The lifting carriage of a wafer robot, about 18 kg moving at up to 400 mm/s, needs a floor that joins its two upright cheeks to the motor housing and lands on rubber bumpers if a stop fails. From the robot's axis, with y to the rear, the cheeks stand at x = ±66 (34 wide, y 55 to 67, two M5 each at x = ±58 and ±74, y = 61), the housing has a 116 mm bore and four M4 ties on a 124 mm circle at 45°, a vacuum union below needs a 24 mm pilot and three M3 on a 35 mm circle from -40°, and a 4 mm hose passes at (-56, 47). A drag chain's anchor takes two M4 at x = -102 and -81 on a front face at y = 36, the 20 mm bumpers stand at (±73, 46), and a fixed lift bracket 64 mm wide begins at y = 63.5; 300 are made a year.

One 10 mm plate of 6061-T6 can carry all these interfaces. It is milled, with the housing's spigot and the union's bore cut in the same set-up so that they share the robot's axis. The spigot is 115.9 mm across and stands 2 mm high.

The sides run out to x = ±83 and forward to y = 36, which puts the whole face of each bumper under metal. The cheek and tie screws come from below with sunk heads, which stay clear of the bumpers beside them. A 72 mm wide notch starts at y = 61.5 and passes the fixed bracket with 4 mm at each side and 2 mm in front.

For the chain a 12 mm wide arm reaches out to the left. Its two M4 threads lie at half the plate's thickness and use the arm's full depth.

The part in build123d (millimetres):

```python
"""Lower deck."""

import math
from build123d import *

def polar(radius, angles):
    return [(radius * math.cos(math.radians(a)), radius * math.sin(math.radians(a))) for a in angles]


def bolt_circle(diameter, count, start=0):
    return polar(diameter / 2, [start + k * 360 / count for k in range(count)])


def left_right(*points):
    return [(side * x, y) for side in (-1, 1) for x, y in points]


def shifted(points, dx, dy):
    return [(x + dx, y + dy) for x, y in points]


WIDE_SLIP = 0.1
LEAD_IN = 0.4
CLEARANCE = {2: 2.4, 3: 3.4, 4: 4.5, 5: 5.5, 6: 6.6}  # ISO 273 medium
COUNTERBORE, SINK = {3: 6.5, 4: 8, 5: 9.5, 6: 11}, {3: 3.2, 4: 4.5, 5: 5.5, 6: 7}  # across, and deep
SPINE_Y = 95
RAIL_X = 66
BLOCK_W = 34
BLOCK_H = 28
BRACKET_W = 64
LOWER_DECK_Z = 52
LOWER_DECK_T = 10
CHEEK_T = 12
CHEEK_Y = SPINE_Y - BLOCK_H
CHEEK_ENDS = left_right((8, -CHEEK_T / 2))
CHEEK_SCREWS = left_right(*shifted(CHEEK_ENDS, RAIL_X, CHEEK_Y))
CHAIN_X, CHAIN_Y, CHAIN_Z, CHAIN_R, CHAIN_LINK = -91.5, -15.5, 92, 38, 26  # the middle of its bend
CHAIN_OUTSIDE, CHAIN_INSIDE, CHAIN_HOLE_PITCH = (19, 41), (15, 30), 21
CHAIN_RUNS = ((-CHAIN_R, 11), (CHAIN_R, 1))  # place and links of the fixed and of the moving run
CHAIN_HOLES = left_right((CHAIN_HOLE_PITCH / 2, 0))
CHAIN_SOLE = 1
ANCHOR_T = 3
ANCHOR_SCREW_Y = -48
(FIXED_END_Y, FIXED_END_Z), (MOVING_END_Y, MOVING_END_Z) = (
    (CHAIN_Y + y + CHAIN_OUTSIDE[0] / 2 + sole, CHAIN_Z + (links - 0.5) * CHAIN_LINK) for (y, links), sole in zip(CHAIN_RUNS, (0, CHAIN_SOLE)))
DECK_FRONT, DECK_ARM_W, HOSE_HOLE_D = MOVING_END_Y + ANCHOR_T, 12, 8
HOUSING_D = 132
HOUSING_BORE = 116
HOUSING_FLAT = 61.5
TIE_SCREWS = bolt_circle(124, 4, 45)
UNION_PILOT = 24
UNION_SCREWS = bolt_circle(35, 3)
UNION_ANGLE = -40
HOSE_HOLE = (-56, 47)
DOWN = (Align.CENTER, Align.CENTER, Align.MAX)


def under(points, z=0):
    return [Pos(x, y, z) * Rot(180, 0, 0) for x, y in points]


def front(points, y=0):
    return [Pos(x, y, z) * Rot(90, 0, 0) for x, z in points]


def drill(places, diameter, depth):
    """Plain holes, and tapped ones at their major diameter."""
    with Locations(*places):
        Cylinder(diameter / 2, depth, align=DOWN, mode=Mode.SUBTRACT)


def counterbore(places, thread, depth, sink=None):
    drill(places, CLEARANCE[thread], depth)
    drill(places, COUNTERBORE[thread], sink or SINK[thread])


def pad(sketch, z0, z1, mode=Mode.ADD):
    extrude(Pos(0, 0, z0) * sketch, amount=z1 - z0, dir=(0, 0, 1), mode=mode)


def pocket(sketch, z0, z1):
    pad(sketch, z0, z1, Mode.SUBTRACT)


def span(x0, x1, y0, y1, mode=Mode.ADD):
    with Locations(((x0 + x1) / 2, (y0 + y1) / 2)):
        Rectangle(abs(x1 - x0), abs(y1 - y0), mode=mode)


def discs(diameter, points=((0, 0),)):
    with BuildSketch() as outline:
        with Locations(*points):
            Circle(diameter / 2)
    return outline.sketch


def corners(outline):
    """The vertices of a sketch at which its edges aren't tangent."""
    sharp = []
    for vertex in outline.vertices():
        ways = [e % t for e in outline.edges() for t in (0, 1) if (e @ t - Vector(vertex)).length < 1e-5]
        if len(ways) == 2 and ways[0].cross(ways[1]).length > 0.02:
            sharp.append(vertex)
    return sharp


def stepped(start, outside, inside=(), zero=0, edge=LEAD_IN):
    """Half section of a turned piece, from start upward in steps of (diameter, up to), with its corners chamfered. Heights count from zero."""
    def flank(rows):
        heights = [start, *(z for _, z in rows)]
        return [Vector(d / 2, z - zero) for (d, z1), z0 in zip(rows, heights) for z in (z0, z1)]

    ring = flank(outside) + flank(inside or [(0, outside[-1][1])])[::-1]
    points = []
    for before, here, after in zip(ring[-1:] + ring, ring, ring[1:] + ring[:1]):
        a, b = here - before, after - here
        broken = here.X > 0 and a.cross(b).Z > 0 and min(a.length, b.length) > 2.4 * edge > 0
        points += [here - a.normalized() * edge, here + b.normalized() * edge] if broken else [here]
    with BuildSketch(Plane.XZ) as section:
        Polygon(*points, align=None)
    return section.sketch


def turn(*steps, **sizes):
    revolve(stepped(*steps, **sizes), Axis.Z)


def deck_anchor_holes():
    return front(shifted(CHAIN_HOLES, CHAIN_X, MOVING_END_Z + ANCHOR_SCREW_Y - LOWER_DECK_Z), DECK_FRONT), 4, DECK_ARM_W


half = RAIL_X + BLOCK_W / 2
with BuildPart() as deck:
    with BuildSketch() as outline:
        Circle(HOUSING_D / 2 + 1.5)
        span(-half, half, DECK_FRONT, CHEEK_Y)
        span(CHAIN_X - CHAIN_INSIDE[1] / 2 - 2, 0, DECK_FRONT, DECK_FRONT + DECK_ARM_W)
        span(-BRACKET_W / 2 - 4, BRACKET_W / 2 + 4, HOUSING_FLAT, SPINE_Y, Mode.SUBTRACT)
        fillet(corners(outline), 2.6)
    extrude(amount=LOWER_DECK_T)
    turn(LOWER_DECK_T - 1, [(HOUSING_BORE - WIDE_SLIP, LOWER_DECK_T + 2)])
    pocket(discs(UNION_PILOT), 0, LOWER_DECK_T + 2)
    counterbore(under(TIE_SCREWS), 4, LOWER_DECK_T)
    counterbore(under(CHEEK_SCREWS), 5, LOWER_DECK_T)
    drill([Rot(0, 0, UNION_ANGLE) * hole for hole in under(UNION_SCREWS)], 3, LOWER_DECK_T + 2)
    drill(under([HOSE_HOLE]), HOSE_HOLE_D, LOWER_DECK_T)
    drill(*deck_anchor_holes())

result = deck.part
```
